- Shields a cable bundle from the spinning hollow shaft of a robot's base reducer.
- Datum: the reducer's output face, measuring down along the axis.
- The output has a recess of Ø34, 2 deep. The part is glued in there and turns with the output; the casting bolted on top has a Ø24 hole and shuts it in.
- The hollow shaft has a Ø21 bore, ends 61.5 down, and turns at up to about 2,300 rpm relative to the output.
- Below the shaft, a separate rounding ring is glued on; it needs 2.4 of length.
- The bundle is Ø12.8, greased, and twists up to 160° each way. It must slide and not chafe.
- 500 a year.

Every tenth of wall comes off the room for the cables. I turn the tube from 6061 bar with a 0.8 mm wall and leave 0.2 mm to the spinning shaft. That gives 20.6 mm outside and a 19 mm bore, of which the bundle fills (12.8 / 19)² = 45 %, so its members can still shift.

A flange of 34 x 2 mm fills the recess and is glued in, and the casting above traps it. The casting alone would not do: 0.1 mm of play over the flange lets the tube tip by 0.1 / 34 x 61.5 = 0.18 mm at the shaft's end, which with 0.02 mm of side play uses up the 0.2 mm. The bore's mouth in the flange is rounded by 2 mm, because the cables bend over it.

The length is 64.5 mm, 3 mm beyond the shaft. The glued ring takes 2.4 of that and stays 0.6 mm clear of the rotating end. A PTFE coating in the bore and its mouth lets the bundle slide; the flange's rim and underside and the tube's outside stay bare, because glue does not hold on PTFE.

CAD program (CadQuery, mm):

```python
"""Base guide tube, drawn upside down: z = 0 is the reducer's output face, and z runs down the axis."""

import cadquery as cq

FIT = 0.02  # comes off the flange's radius, so that it slides into the recess
TUBE_GAP, TUBE_WALL, TUBE_FLANGE, TUBE_LENGTH = 0.2, 0.8, 2, 64.5
BELL_R = 2

SIZE_20 = (30, 21)  # J1


def tube_radii(unit):
    """Bore, outside and flange of the guide tube in a hollow reducer."""
    shaft, bore = unit
    return bore / 2 - TUBE_GAP - TUBE_WALL, bore / 2 - TUBE_GAP, shaft / 2 + TUBE_FLANGE


bore, r, flange = tube_radii(SIZE_20)

tube = (
    cq.Workplane("XZ")
    .polyline([
        (flange - FIT, 0),
        (flange - FIT, TUBE_FLANGE),
        (r, TUBE_FLANGE),
        (r, TUBE_LENGTH - 0.2),
        (r - 0.2, TUBE_LENGTH),
        (bore + 0.1, TUBE_LENGTH),
        (bore, TUBE_LENGTH - 0.1),
        (bore, 0),
    ])
    .close()
    .revolve(360, (0, 0), (0, 1))
    .faces("<Z")
    .edges(cq.selectors.RadiusNthSelector(0))
    .fillet(BELL_R)
)

result = tube
```
